This is the small gear on the motor that turns the robot on its base.

Measure everything from the motor's mounting face, along its shaft. The shaft is 19 mm across and ends at 35 mm. Its key is 6 mm wide, lies between 9 and 33 mm, and needs a slot 2.8 mm deep in the hub. The wheel that it drives has 75 teeth, module 1.5, 20° pressure angle. Its axis is 75 mm away, and its teeth lie from 20 to 32 mm. Keep the first 4 mm above the face free for the motor's spigot.

Torque reaches about 5 N m and reverses at every move; speed reaches 3,200 rpm. It must not creep along the shaft. It runs in grease in a closed case and should outlast the arm without gaining play. 800 a year, one in each robot.

At 75 mm centres, module 1.5 leaves 2 × 75 / 1.5 − 75 = 25 teeth, on a 37.5 mm pitch circle. The teeth are 15 mm wide against the wheel's 12, so they cover it with 1.5 mm to spare at each end.

Below them is a hub 12 mm long. Its 33 mm diameter lies just under the 33.75 mm tooth root, so the hob runs out freely over it. The whole pinion is 27 mm long and sits from 6.5 to 33.5 mm on the shaft.

The keyway is broached through the 19 mm bore and leaves about 4 mm of steel below the tooth roots. The key carries the torque. An M4 set screw in the hub, a quarter turn from the key, stops endways creep.

Three turns for each turn of the wheel make these the hardest-worked teeth, so 16MnCr5 is case hardened there. The bore is ground last, to run true on the shaft.

The model, in CadQuery:

```python
"""J1 pinion. z = 0 is the hub's end, 6.5 mm from the motor's mounting face; +z points to the shaft's end."""

import math
import cadquery as cq

LEAD = 0.5  # lead-in chamfers
PLAY = 0.02  # off a spigot that goes into an H7 bore
SHAFT = 19
KEY = (6, 2.8)  # key of the motor's shaft: width, depth in the hub
MODULE = 1.5
PINION_TEETH = 25
BACKLASH = 0.06
PINION_W = 15
PINION_HUB = 12
PINION_HUB_D = 33
SET_SCREW = 6


def polar(r, angle):
    return r * math.cos(math.radians(angle)), r * math.sin(math.radians(angle))


def gear_teeth(plane, teeth):
    """Involute teeth, 20 degrees, one of them on +x."""
    pitch, pressure = MODULE * teeth / 2, math.radians(20)
    base, root, tip = pitch * math.cos(pressure), pitch - 1.25 * MODULE, pitch + MODULE

    def half(r):
        a = math.acos(min(base / r, 1))
        return math.degrees((math.pi * MODULE / 2 - BACKLASH) / (2 * pitch) + math.tan(pressure) - pressure - math.tan(a) + a)

    low = max(base, root + 0.3)
    outline = plane.moveTo(*polar(root, -half(root)))
    for k in range(teeth):
        angle = 360 * k / teeth
        if k:
            outline = outline.lineTo(*polar(root, angle - half(root)))
        outline = (
            outline.lineTo(*polar(low, angle - half(low)))
            .threePointArc(polar(pitch, angle - half(pitch)), polar(tip, angle - half(tip)))
            .lineTo(*polar(tip, angle + half(tip)))
            .threePointArc(polar(pitch, angle + half(pitch)), polar(low, angle + half(low)))
            .lineTo(*polar(root, angle + half(root)))
        )
    return outline.close()


teeth = gear_teeth(cq.Workplane("XY", origin=(0, 0, PINION_HUB)), PINION_TEETH).extrude(PINION_W)

# hub and teeth, bored for the shaft
pinion = (
    cq.Workplane("XY")
    .circle(PINION_HUB_D / 2)
    .extrude(PINION_HUB)
    .union(teeth)
    .faces("<Z")
    .workplane()
    .hole(SHAFT)
    .faces("<Z")
    .edges(cq.selectors.RadiusNthSelector(0))
    .chamfer(LEAD)
)

# the room of the key in the hub, on +x
width, depth = KEY
keyway = cq.Workplane("XY").box(
    SHAFT / 2 + depth, width, PINION_HUB + PINION_W, centered=(False, True, False)
)

# the set screw, whose tip bears on the shaft
set_screw = (
    cq.Workplane("XZ", origin=(0, (SHAFT - PLAY) / 2 + SET_SCREW + 2, PINION_HUB / 2))
    .circle(4 / 2)
    .extrude(SET_SCREW + 4)
)

result = pinion.cut(keyway).cut(set_screw)
```
